Heights here count from the face on which a drone's propeller motor stands. The fixed half of that motor must hold a bought stator, 100 mm across with a 60 mm bore and 10 mm high, with its underside at 16 mm. It must also hold two bearings of 28 x 12 x 8 mm, at 1 to 9 mm and at 21 to 29 mm, with a wave washer of 1.4 mm under the upper one. Four M4 screws come from below at 25 mm radius, and the mount has a 35.6 mm recess, 3.6 mm deep, in its middle.

The spinning bell is 114 mm across and its rim ends at 13 mm. Lift of 120 N pulls the lower bearing upward, and the stator twists with 5 N·m. The motor has no cover against rain or spray, and its leads go down near 36 mm radius. The yearly need is 40,000.

What matters is that both bearings and the stator share one axis, because the magnets run close round the stator. I die-cast the body in A380 and then turn the seats.

The lower bearing is pressed into 27.98 mm, against a shoulder above it that takes the 120 N of lift. The upper one slides in 28.02 mm, so the wave washer can load both. Between them the bore narrows to 22.5 mm.

The 35 mm hub tapers upward, leaves at least 3 mm round the bearings and reaches 3 mm into the mount's recess, which centres the motor. A separate ring carries the stator on a ledge and pilots its 60 mm bore.

The plate is only 2.5 mm thick, so ribs join the hub to the screw bosses. Eight openings go through it, and one of them passes the leads. The mount's face lies under them, so water can stand there after a wash. The outer rim stops 2 mm below the bell. Unbroken, it would hold that water 11 mm deep, and the pocket between the hub and the stator's ring, 23.5 mm deep, would have no outlet at all. So the die forms notches 6 mm wide and 4 mm high, up from the underside: one through the rim outside each opening, and four from 24 mm radius through the foot of the stator's ring, into the openings that lie between the screws. The ribs and bosses divide the pocket's floor into quarters, and each quarter has its own notch.

The part in CadQuery (millimetres):

```python
"""Motor base. The face on which the motor stands is at z = 20."""

import math
import cadquery as cq

POD_TOP = 20
MOTOR_SCREWS = [(25 * math.cos(math.radians(a)), 25 * math.sin(math.radians(a))) for a in range(45, 360, 90)]
STATOR_BORE = 60
STATOR_Z = 36
STATOR_H = 10
BASE_D, BASE_PLATE, HUB_D, HUB_BOTTOM, HUB_TOP = 104, 2.5, 35, 17, 49
BEARING_D = 28
BEARING_W = 8
BEARING_Z = (21, 41)
WAVE_H = 1.4
BEARING_SEATS = (BEARING_D - 0.02, BEARING_D + 0.02)  # the lower ring is pressed in, the upper slides on the wave washer
BELL_Z = 33
SHOULDER_Z = (BEARING_Z[0] + BEARING_W, BEARING_Z[1] - WAVE_H)  # between the bearing seats
STOCK = 0.5  # on the faces of castings that are machined


def turn_about_z(tool, angle):
    return tool.rotate((0, 0, 0), (0, 0, 1), angle)


def motor_base_casting():
    plate, hub, seat = POD_TOP + BASE_PLATE, HUB_D / 2, STATOR_BORE / 2
    corners = [
        (13.6, HUB_BOTTOM - STOCK),
        (hub + 0.3, HUB_BOTTOM - STOCK),
        (hub + STOCK, POD_TOP - STOCK),
        (BASE_D / 2 + STOCK, POD_TOP - STOCK),
        (BASE_D / 2 + 0.2, BELL_Z - 2),
        (BASE_D / 2 - 1.6, BELL_Z - 2),
        (BASE_D / 2 - 2.1, plate),
        (seat + 2, plate),
        (seat + 1.6, STATOR_Z + STOCK),
        (seat + 0.7, STATOR_Z + STOCK),
        (seat + 0.4, STATOR_Z + STATOR_H),
        (seat - 1.8, STATOR_Z + STATOR_H),
        (seat - 2.6, plate),
        (hub + 0.4, plate),
        (hub - 0.5, HUB_TOP + STOCK),
        (13.6, HUB_TOP + STOCK),
        (13.1, SHOULDER_Z[1] + STOCK),
        (11.8, SHOULDER_Z[1] + STOCK),
        (11.2, SHOULDER_Z[0] - STOCK),
        (13, SHOULDER_Z[0] - STOCK),
    ]
    # the four corners at the top of the plate are rounded
    profile = (
        cq.Sketch()
        .polygon(corners + corners[:1])
        .vertices(cq.selectors.BoxSelector((0, plate - 0.1, -1), (BASE_D, plate + 0.1, 1)))
        .fillet(0.8)
    )
    base = cq.Workplane("XZ").placeSketch(profile).revolve(360, (0, 0, 0), (0, 1, 0))

    for x, y in MOTOR_SCREWS:
        boss = cq.Workplane("XY", origin=(x, y, plate - 1)).circle(9 / 2).extrude(POD_TOP + 8 - (plate - 1), taper=2)
        base = base.union(boss)

    rib = cq.Workplane("XY", origin=(22.5, 0, plate - 1)).rect(13, 2.6).extrude(POD_TOP + 6 - (plate - 1), taper=2)
    for turn in range(45, 360, 90):
        base = base.union(turn_about_z(rib, turn))

    # the openings narrow downwards
    opening = (
        cq.Workplane("YX", origin=(40.5, 0, plate + 0.1))
        .placeSketch(cq.Sketch().rect(20, 14).vertices().fillet(4))
        .extrude(plate + 0.1 - (POD_TOP - 1), taper=4)
    )
    rim_drain = cq.Workplane("XY", origin=(50, 0, POD_TOP - 1)).rect(9, 6).extrude(5, taper=2)
    for turn in range(0, 360, 45):
        base = base.cut(turn_about_z(opening, turn))
        base = base.cut(turn_about_z(rim_drain, turn))  # drains the opening through the rim

    hub_drain = cq.Workplane("XY", origin=(29.5, 0, POD_TOP - 1)).rect(11, 6).extrude(5, taper=2)
    for turn in range(0, 360, 90):
        base = base.cut(turn_about_z(hub_drain, turn))  # drains the pocket round the hub into an opening
    return base


lower, upper, hub, seat = (d / 2 for d in (*BEARING_SEATS, HUB_D, STATOR_BORE))
machined = (
    cq.Workplane("XZ")
    .polyline([
        (lower + 0.4, HUB_BOTTOM),
        (hub - 0.4, HUB_BOTTOM),
        (hub, HUB_BOTTOM + 0.4),
        (hub, POD_TOP),
        (BASE_D / 2, POD_TOP),
        (BASE_D / 2, STATOR_Z),
        (seat, STATOR_Z),
        (seat, STATOR_Z + STATOR_H - 0.5),
        (seat - 3.5, HUB_TOP),
        (upper + 0.4, HUB_TOP),
        (upper, HUB_TOP - 0.4),
        (upper, SHOULDER_Z[1]),
        (8, SHOULDER_Z[1]),
        (8, SHOULDER_Z[0]),
        (lower, SHOULDER_Z[0]),
        (lower, HUB_BOTTOM + 0.4),
    ])
    .close()
    .revolve(360, (0, 0, 0), (0, 1, 0))
)
# M4 threads, right through the bosses
screw_holes = cq.Workplane("XY", origin=(0, 0, POD_TOP)).pushPoints(MOTOR_SCREWS).circle(4 / 2).extrude(10)

result = motor_base_casting().intersect(machined).cut(screw_holes)
```
